- The sliding half of a robot arm's telescopic boom; the elbow hangs on its front end.
- It runs in an outer tube of 62 mm square bore, on plain guides made to suit it. They need at least 5 mm all round.
- A lead screw, 20 mm across its end collar, runs up its middle.
- It spans 537 mm between the shoulders of two plugs, which are also made to suit.
- Rear plug, 30 mm deep: M5 threads on left and right, 16 mm from the rear end, 13 above and below centre.
- Front plug, 50 mm deep: M5 threads on left and right, 10 and 42 mm from the front end, 12 above and below centre.
- Nothing may stand proud of the outside.
- Worst bending: 350 N m, 186 mm from the rear end.
- Rain and grit. Sixty a year.

Because guides and plugs follow the tube, I can take a stock size. The bore less the guides leaves 52 mm, so it is drawn 50 mm square tube in 6061, sawn to 537 mm and drilled in a jig. It weighs 1.07 kg.

Strength does not set the wall. With 4 mm the section modulus is 10,460 mm³, and 350 N m gives 33 MPa against a yield of 240. The screws set it: they must lie flush, and an M5 countersink is 2.85 mm deep. A 3 mm wall would leave almost nothing under the head, while 4 mm leaves 1.15.

All twelve screws are in the left and right walls. The boom bends up and down, so top and bottom carry the greatest stress, and they stay whole. The 42 mm bore clears the lead screw by 11 mm all round.

CAD program (OpenSCAD, mm):

```openscad
// Inner tube. x runs forward, with the rear end at 318 and the front end at 855; z is up, and y = z = 0 is the tube's middle.

$fn = 96;
eps = 0.01;

function corners(x, y, centre = [0, 0]) =
    [for (i = [-1, 1], j = [-1, 1]) centre + [i * x, j * y]];

SCREW = 5;
CLEAR = 5.5;  // ISO 273 medium
INNER = 50;
TUBE_WALL = 4;
INNER_U = [318, 855];
TAIL_SCREW_U = INNER_U[0] + 16;
TAIL_SCREWS_V = [-13, 13];
SPIGOT_SCREWS = corners(16, 12, [26, 0]);

bore = INNER - 2 * TUBE_WALL;
screws = concat(
    [for (v = TAIL_SCREWS_V) [TAIL_SCREW_U, v]],
    [for (s = SPIGOT_SCREWS) [INNER_U[1] - s[0], s[1]]]
);

// A 90 degree countersunk hole, down from z = 0.
module countersunk(m, clear, depth) {
    head = 2.24 * m;
    rotate_extrude()
        polygon([
            [0, eps],
            [head / 2 + eps, eps],
            [clear / 2, -(head - clear) / 2],
            [clear / 2, -depth - eps],
            [0, -depth - eps]
        ]);
}

difference() {
    translate([INNER_U[0], 0, 0])
        rotate([90, 0, 90])
            linear_extrude(INNER_U[1] - INNER_U[0])
                difference() {
                    square(INNER, center = true);
                    square(bore, center = true);
                }

    for (way = [-1, 1], s = screws)
        translate([s[0], way * INNER / 2, s[1]])
            rotate([-way * 90, 0, 0])
                countersunk(SCREW, CLEAR, TUBE_WALL);
}
```
